This lid closes the watertight motor box of a pool robot, 3 m under water (30 kPa). Datum: robot's middle, x forward, y left, z above floor.

- Box rim: flat at z = 146, round a room of 79 x 271 mm (corners 12), 14 mm wide, with a sealing cord in its groove, the cord's middle 3.6 mm outside the room. Screws, 3.5 mm: x = ±49.5 at y = 0, ±56, ±112; x = ±24 at y = ±145.5.
- Pump motor: face at z = 152, 4.2 mm screws on a 47.14 mm square. It clamps a 50 mm mount with its shoulder at z = 160.2; the mount's 29 mm neck passes upward. O-ring: 3 mm cord, radius 19.5.
- Cable gland, 22.5 mm, at y = 47. Eight 11 mm sockets at x = ±9.5, ±28.5, y = ±120.
- Pump duct: 3.5 mm screws at x = ±31, y = ±46, seats at z = 177; up to 100 N upward on each.
- Drawers slide on the top, z = 166.

Water presses on the lid with about 720 N (0.03 MPa x 86.2 x 278.2 mm, the area within the cord), so this flat-topped hood, 20 mm high, has walls of 3.5 mm throughout and is injection moulded in tough polycarbonate. Its flat flange lies on the cord; the groove is in the box, which keeps this sealing face plain.

The motor hangs from four posts under the ceiling. Two low rings between them form the O-ring's groove, 2.3 mm deep, so that clamping the mount squeezes the 3 mm cord by 23%.

Four posts on top carry the duct. The pull on them and the water's pressure both bend the lid at their feet, so those corners are rounded by 1.75 mm. Pilot holes are wide for PC, 3.1 mm for 3.5 mm screws and 3.7 mm for 4.2 mm, because a boss of this material cracks round a tight screw. All holes run in the direction of opening, so a two-plate tool is enough.

The part in build123d (millimetres):

```python
"""Box lid."""

import math
from build123d import *

WALL = 2.5
DRAFT = 1
FINE_DRAFT = 0.6  # ribs, bosses and deep walls
ROOT_R = 0.7
PC_PILOT = {2.9: 2.6, 3.5: 3.1, 4.2: 3.7}  # holes for thread-forming screws in PC, whose bosses crack round a tighter hole
CLEAR = {2.9: 3.2, 3.5: 3.9, 4.2: 4.6, 3: 3.4, 4: 4.5}
BOSS = {2.9: 6.5, 3.5: 7.5, 4.2: 9}
TETHER_Y = 47
BOX_WALL, BOX_HALF, BOX_R, BOX_Z = 3.5, (39.5, 135.5), 12, (29, 146)  # inside at the flange; bottom and flange heights
BOX_FLANGE, BOX_LID_Z = 14, 166
GROOVE_W = 3.9
BOX_SCREWS = [(s * 49.5, y) for s in (-1, 1) for y in (-112, -56, 0, 56, 112)] + [(x, s * 145.5) for s in (-1, 1) for x in (-24, 24)]
PUMP_FACE_Z = 152
PUMP_HOLES = 47.14
NECK_D = 29
MOUNT_Z = 160.2
MOUNT_RING_R = 19.5
LEAD_Y = 120
LEAD_PITCH = 19
LEAD_THREAD = 11
TETHER_GLAND = (22.5, 1.41, 27, 30, 28, 6)  # PG16: thread, pitch, spanner, locknut spanner, height, locknut thickness
DUCT_LEGS = (31, 46)
DUCT_SEAT_Z = 177
XZ = Plane.XZ
ADD = Mode.ADD
CUT = Mode.SUBTRACT
ORIGIN = [(0, 0)]


def tan(degrees):
    return math.tan(math.radians(degrees))


def quarters(*points):
    """Each point in all four quarters."""
    return [(sx * x, sy * y) for x, y in points for sx in (1, -1) for sy in (1, -1)]


def oblong(width, height, radius=0, at=(0, 0), angle=0):
    """Corners of a rectangle; a radius of half its height makes it a slot."""
    points = [Vector(sx * width / 2, sy * height / 2).rotate(Axis.Z, angle) for sx, sy in ((1, 1), (-1, 1), (-1, -1), (1, -1))]
    return [(at[0] + p.X, at[1] + p.Y, radius) for p in points]


def outline(corners, level=0, inset=0, plane=Plane.XY):
    """A sketch through corners (x, y, radius) at a level over the plane, moved in all round by inset."""
    points = [Vector(c[0], c[1]) for c in corners]
    hand = math.copysign(1, sum(a.cross(b).Z for a, b in zip(points, points[1:] + points[:1])))
    turns = []
    for k, corner in enumerate(corners):
        a, b = (points[k] - points[k - 1]).normalized(), (points[(k + 1) % len(points)] - points[k]).normalized()
        point = points[k] + Vector(-a.Y - b.Y, a.X + b.X) * (hand * inset / (1 + a.dot(b)))
        bend = math.atan2(a.cross(b).Z, a.dot(b))
        radius = max(corner[2] - inset * hand * math.copysign(1, bend), 0.2) if len(corner) > 2 and corner[2] else 0
        reach = radius * math.tan(abs(bend) / 2)
        turns.append((point - a * reach, point + (b - a).normalized() * (radius / math.cos(bend / 2) - radius), point + b * reach))
    edges = []
    for (start, middle, end), following in zip(turns, turns[1:] + turns[:1]):
        if (end - start).length > 1e-6:
            edges.append(Edge.make_three_point_arc(start, middle, end))
        if (following[0] - end).length > 1e-6:
            edges.append(Edge.make_line(end, following[0]))
    return Face(Wire(edges)).moved(plane.offset(level).location)


def prism(corners, start, end, draft=0, inset=0, plane=Plane.XY, mode=ADD):
    """Extrudes an outline from one level to another, narrowing by the draft."""
    sketch = outline(corners, start, inset, plane)
    if draft:
        loft([sketch, outline(corners, end, inset + abs(end - start) * tan(draft), plane)], ruled=True, mode=mode)
    else:
        extrude(sketch, abs(end - start), plane.z_dir * math.copysign(1, end - start), mode=mode)


def pegs(d, start, end, at=ORIGIN, draft=FINE_DRAFT, plane=Plane.XY, mode=ADD):
    """Round bosses or holes, d across at the first level and narrowing by the draft toward the second."""
    height = abs(end - start)
    with Locations(*[plane.location * Pos(x, y, (start + end) / 2) * Rot(180 * (end < start), 0, 0) for x, y in at]):
        if draft:
            Cone(d / 2, d / 2 - height * tan(draft), height, mode=mode)
        else:
            Cylinder(d / 2, height, mode=mode)


def holes(d, start, end, at=ORIGIN, draft=0, plane=Plane.XY):
    pegs(d, start, end, at, draft, plane, CUT)


def turned(profile, mode=ADD):
    """Revolves a profile of (radius, height) about z."""
    revolve(outline(profile, plane=XZ), Axis.Z, mode=mode)


def ring(outer, inner, start, end, draft=FINE_DRAFT):
    """A round wall between two radii that thins toward its end."""
    lean = abs(end - start) * tan(draft)
    turned([(inner, start), (outer, start), (outer - lean, end), (inner + lean, end)])


def drafted(corners, start, end, draft=FINE_DRAFT, inset=0, plane=Plane.XY):
    """The solid of prism(), for use in a pattern."""
    with BuildPart() as solid:
        prism(corners, start, end, draft, inset, plane)
    return solid.part


def notches(part, *levels, but=()):
    """The edges at which two faces meet in a sharp inside corner: all, or those that lie flat at the levels, but for those at other levels."""
    def flat(edge, heights):
        return any(all(abs((edge @ t).Z - z) < 0.01 for t in (0, 0.5, 1)) for z in heights)

    sides = {}
    for face in part.faces():
        for edge in face.edges():
            if (flat(edge, levels) or not levels) and not flat(edge, but):
                sides.setdefault(edge, []).append(face.normal_at(edge @ 0.5))
    return ShapeList(edge for edge, normals in sides.items() if normals[0].cross(normals[-1]).dot(edge % 0.5) < -0.6)


BOX_PLAN = oblong(2 * BOX_HALF[0], 2 * BOX_HALF[1], BOX_R)


def box_lid_body(inset=0):
    """The lid's dome; with the wall as inset, its room."""
    return drafted(BOX_PLAN, BOX_Z[1], BOX_LID_Z - inset, DRAFT, inset - BOX_WALL)


PUMP_SCREWS = quarters((PUMP_HOLES / 2, PUMP_HOLES / 2))
LEAD_SOCKETS = [(s * (k - 1.5) * LEAD_PITCH, s * LEAD_Y) for s in (1, -1) for k in range(4)]

rim, ceiling = BOX_Z[1], BOX_LID_Z - BOX_WALL
with BuildPart() as lid:
    add(box_lid_body())
    prism(BOX_PLAN, rim, rim + BOX_WALL, DRAFT, -BOX_FLANGE)
    add(box_lid_body(BOX_WALL), mode=CUT)
    fillet(notches(lid.part), BOX_WALL / 2)
    fillet(lid.edges().group_by(Axis.Z)[-1], WALL)
    holes(CLEAR[3.5], rim, rim + BOX_WALL, BOX_SCREWS)
    # seats of the pump motor and its mount, with the groove for the mount's O-ring
    pegs(BOSS[4.2], PUMP_FACE_Z, ceiling + 1, PUMP_SCREWS, -FINE_DRAFT)
    holes(PC_PILOT[4.2], PUMP_FACE_Z, ceiling + 0.3, PUMP_SCREWS, FINE_DRAFT)
    for s in (1, -1):
        ring(*sorted((MOUNT_RING_R + s * GROOVE_W / 2, MOUNT_RING_R + s * (GROOVE_W / 2 + 2)), reverse=True), ceiling, MOUNT_Z, 2)
    holes(TETHER_GLAND[0] + 0.2, ceiling, BOX_LID_Z, [(0, TETHER_Y)])
    holes(LEAD_THREAD + 0.2, ceiling, BOX_LID_Z, LEAD_SOCKETS)
    pegs(BOSS[3.5], DUCT_SEAT_Z, BOX_LID_Z - 1, quarters(DUCT_LEGS), -FINE_DRAFT)
    fillet(notches(lid.part, ceiling), ROOT_R)
    fillet(notches(lid.part, BOX_LID_Z), BOX_WALL / 2)
    holes(NECK_D + 0.3, BOX_LID_Z, ceiling, draft=-DRAFT)
    holes(PC_PILOT[3.5], DUCT_SEAT_Z, BOX_LID_Z - 0.3, quarters(DUCT_LEGS), FINE_DRAFT)

result = lid.part
```
